We need a bracket to hang an inspection camera, with its lens and lamp, on the front of a horizontal boom.

Datum: the lens axis, at the camera's base.
- The camera is 29 mm square and 42 high, and looks down. Its back has M3 threads 6 deep, 12 and 34 above the base.
- The lens is 30 across and screws into the base from below.
- The boom runs behind the camera. It is 6 thick and 28 high, with a 5.5 mm slot whose axis lies 20 above the base. The camera must slide along it.
- A lamp holder, 50 across, hangs below. It has three M3 threads on a 43 circle: left, right and front.

The hanging load is 0.6 kg. Somebody may knock the lamp with 50 N, 75 mm below the bracket. Volume: 100 a year.

The camera needs a shelf under it and a wall behind it, which is an equal angle. I saw 52 mm off a 45 x 45 x 5 bar of 6061-T6, so there is no bend or weld to keep square. The camera stands right in the corner, which must be sharp inside as drawn: many such bars have a root radius there, and it is milled out before the camera goes in.

A 33.5 mm eye in the shelf lets the 30 mm lens through to the camera. The lamp holder's three screws are countersunk around it.

The wall has two M5 threads 40 apart, on the slot's axis. Screws from behind the boom clamp it anywhere along the slot, and their ends pass beside the camera. The camera's own two screws are countersunk, because the wall lies flat on the boom.

The knock bends the shelf with 50 x 77.5 = 3.9 N m. Beside the eye, counting the screw heads as full holes, 5 mm of width remains and sees about 180 MPa. 6061-T6 yields near 270.

The model, in build123d:

```python
"""Camera bracket. The lens's axis is z, the shelf's underside z = 0."""

from functools import cache
from build123d import *

CLEAR = {2: 2.4, 2.5: 2.9, 3: 3.4, 4: 4.5, 5: 5.5, 6: 6.6}  # ISO 273 medium
SUNK_HEAD = 2.24  # ISO 10642, in diameters
POST_TOP = 582
HEAD_H = 28
CAMERA = 29
BRACKET_W, BRACKET_L, BRACKET_T, SHELF_Z, BRACKET_SCREWS, BRACKET_R = 52, 45, 5, 571, 40, 4  # cut from an equal angle
SHELF_T = BRACKET_T
CAMERA_SCREWS_Z = (12, 34)
EYE_D = 33.5  # lets a lens's shoulder through to the camera
HOLDER_CIRCLE = 43
DOWN = (Align.CENTER, Align.CENTER, Align.MAX)


def turned(*corners):
    """The half section of a round piece. A corner is (diameter, z), or (diameter, z, chamfer)."""
    points, spots = [], [Vector(c[0] / 2, c[1]) for c in corners]
    for k, (corner, spot) in enumerate(zip(corners, spots)):
        neighbours = spots[k - 1], spots[(k + 1) % len(spots)]
        points += [spot + (n - spot).normalized() * corner[2] for n in neighbours] if len(corner) > 2 else [spot]
    with BuildSketch(Plane.XZ) as half:
        with BuildLine():
            Polyline(*points, close=True)
        make_face()
    return half.sketch


def drill(d, depth):
    Cylinder(d / 2, depth, align=DOWN, mode=Mode.SUBTRACT)


@cache
def countersink_tool(head, bore, depth):
    return Solid.revolve(turned((0, -depth), (bore, -depth), (bore, (bore - head) / 2), (head + 0.4, 0.2), (0, 0.2)).face(), 360, Axis.Z)


def countersink(m, depth, sink=0.0):
    head, bore = SUNK_HEAD * m + 2 * sink, CLEAR[m]
    add(countersink_tool(head, bore, depth), mode=Mode.SUBTRACT)


FLIP = Rot(180, 0, 0)


def circle_of(d, angles, z=0.0, down=False):
    """Places on a circle about z, looking up or down. angles: a list, or a count."""
    angles = [360 * k / angles for k in range(angles)] if isinstance(angles, int) else angles
    return [Rot(0, 0, a) * Pos(d / 2, 0, z) * (FLIP if down else Location()) for a in angles]


def facing(origin, normal, x_dir):
    return Plane(origin=origin, x_dir=x_dir, z_dir=normal).location


HOLDER_SCREWS = (0, 180, 270)
BOOM_AXIS = POST_TOP + HEAD_H / 2 - SHELF_Z

back = CAMERA / 2 + BRACKET_T
with BuildPart() as bracket:
    with Locations((0, back, 0)):
        Box(BRACKET_W, BRACKET_L, SHELF_T, align=(Align.CENTER, Align.MAX, Align.MIN))
        Box(BRACKET_W, BRACKET_T, BRACKET_L, align=(Align.CENTER, Align.MAX, Align.MIN))
    fillet(bracket.edges().filter_by(Axis.Y).group_by(Axis.Z)[-1], BRACKET_R)
    with Locations(FLIP):
        drill(EYE_D, SHELF_T + 0.5)
    with Locations(*circle_of(HOLDER_CIRCLE, HOLDER_SCREWS, SHELF_T)):
        countersink(3, SHELF_T)
    with Locations(*[facing((0, back, SHELF_T + z), (0, 1, 0), (1, 0, 0)) for z in CAMERA_SCREWS_Z]):
        countersink(3, BRACKET_T)
    with Locations(*[facing((s * BRACKET_SCREWS / 2, back, BOOM_AXIS), (0, 1, 0), (1, 0, 0)) for s in (-1, 1)]):
        drill(5, BRACKET_T)

result = bracket.part
```
